Inside a robot's hollow arm joint, a tube leads the cable from the output flange at z = 0 back to the circuit board at z = -59.5. It turns with the output and carries its angle to a sensor on the board.

What it meets, all on one axis:
- The next link, which it centres: bore 16 mm, from z = 0 up; 2.5 mm of depth is free.
- The output flange: bore 16 to z = -4, then 14.2.
- A lip seal for 14 mm, at z = -21 to -18, and a plain bush of 14 mm, at z = -54.6 to -49.6. Both turn round it at up to 5,000 rpm.
- A sensor disc, bore 13, 2 thick; its front face belongs at z = -56.1, within a few hundredths.
- The board's hole: 15 mm.
- A nylon liner, bonded in the tube's bore at the rear, from z = -59 to -49: 11.96 mm outside, 11.6 inside.

Three wires pass through it with their plugs on, one plug after the other; the largest measures 4 × 4.2 mm. No load but the seal's friction. 200 a year.

Outside, the seal and bush ask for 14 mm; inside, the plugs want all the room they can get. I make the bore 12 mm, so that a plug of 4 × 4.2 mm passes beside wires already in place. That leaves a wall of 1 mm, and 0.5 at the sensor disc. Steel can be turned that thin and stay round. At 5,000 rpm the bush rubs at 3.7 m/s, so the running surface is hard-chromed.

The front end is a collar of 15.96 mm. It is bonded in the output flange down to its step at z = -4, and stands 2.5 mm proud to centre the next link. A 0.8 mm chamfer there keeps the bore's edge off the cable.

At the rear, a shoulder at z = -56.1 sets the disc's place, and the disc is bonded against it on a 12.97 mm seat. The tube ends 1 mm short of the board. The liner stands 0.5 mm out of it and keeps the cable off its rear edge, which has a chamfer of only 0.15 mm.

The collar doesn't pass the seal, so the tube goes in from the front, rear end first. Bare, it has no lead-in for the seal's lip: the disc's shoulder is 0.5 mm high with a chamfer of 0.1, and can cut it. The disc needs that shoulder, so I have the tube fitted with a smooth cap over the 12.97 mm seat, 13.95 mm outside at most and tapered to 12 mm at its tip, which is pulled off once it is through the bush. The cap is a tool and the liner a piece of its own, so the model below is the tube alone.

CAD program (OpenSCAD, mm):

```openscad
// Small cable tube.

$fn = 96;

LEAD_IN = 0.4;
PLAY = 0.04;
RUNNING = 0.03;
length = 28;
stator_w = 16;
rim_h = 7;
TUBE_D = 14;
TUBE_BORE = 12;
TUBE_END = 13;
PILOT_D = 16;
PILOT_H = 2.5;
PILOT_SEAT = 4;
REAR_WALL = 5;
NONIUS_T = 2;
NONIUS_GAP = 1.4;

wall_z = -length - 3.5 - stator_w;  // The floor of the motor's room
board_z = wall_z - REAR_WALL - rim_h;
tube_end_z = board_z + 1;

pilot = (PILOT_D - PLAY) / 2;
shank = (TUBE_D - RUNNING) / 2;
seat = (TUBE_END - RUNNING) / 2;
shoulder = board_z + NONIUS_GAP + NONIUS_T;

function point(corner) = [corner[0], corner[1]];
function toward(a, b, distance) = a + (b - a) / norm(b - a) * distance;

// A round piece from its half section (radius, z); a third number chamfers that corner.
module turned(corners) {
    n = len(corners);
    rotate_extrude()
        polygon([
            for (k = [0 : n - 1])
                let (c = corners[k], here = point(c))
                each len(c) == 3
                    ? [for (j = [k + n - 1, k + 1]) toward(here, point(corners[j % n]), c[2])]
                    : [here]
        ]);
}

// For fitting, a tapered cap covers the seat, since the bare shoulder can cut the seal's lip
turned([
    [TUBE_BORE / 2, PILOT_H, 0.8],
    [pilot, PILOT_H, LEAD_IN],
    [pilot, -PILOT_SEAT, 0.2],
    [shank, -PILOT_SEAT],
    [shank, shoulder, 0.1],
    [seat, shoulder],
    [seat, tube_end_z, 0.15],
    [TUBE_BORE / 2, tube_end_z, 0.15]
]);
```
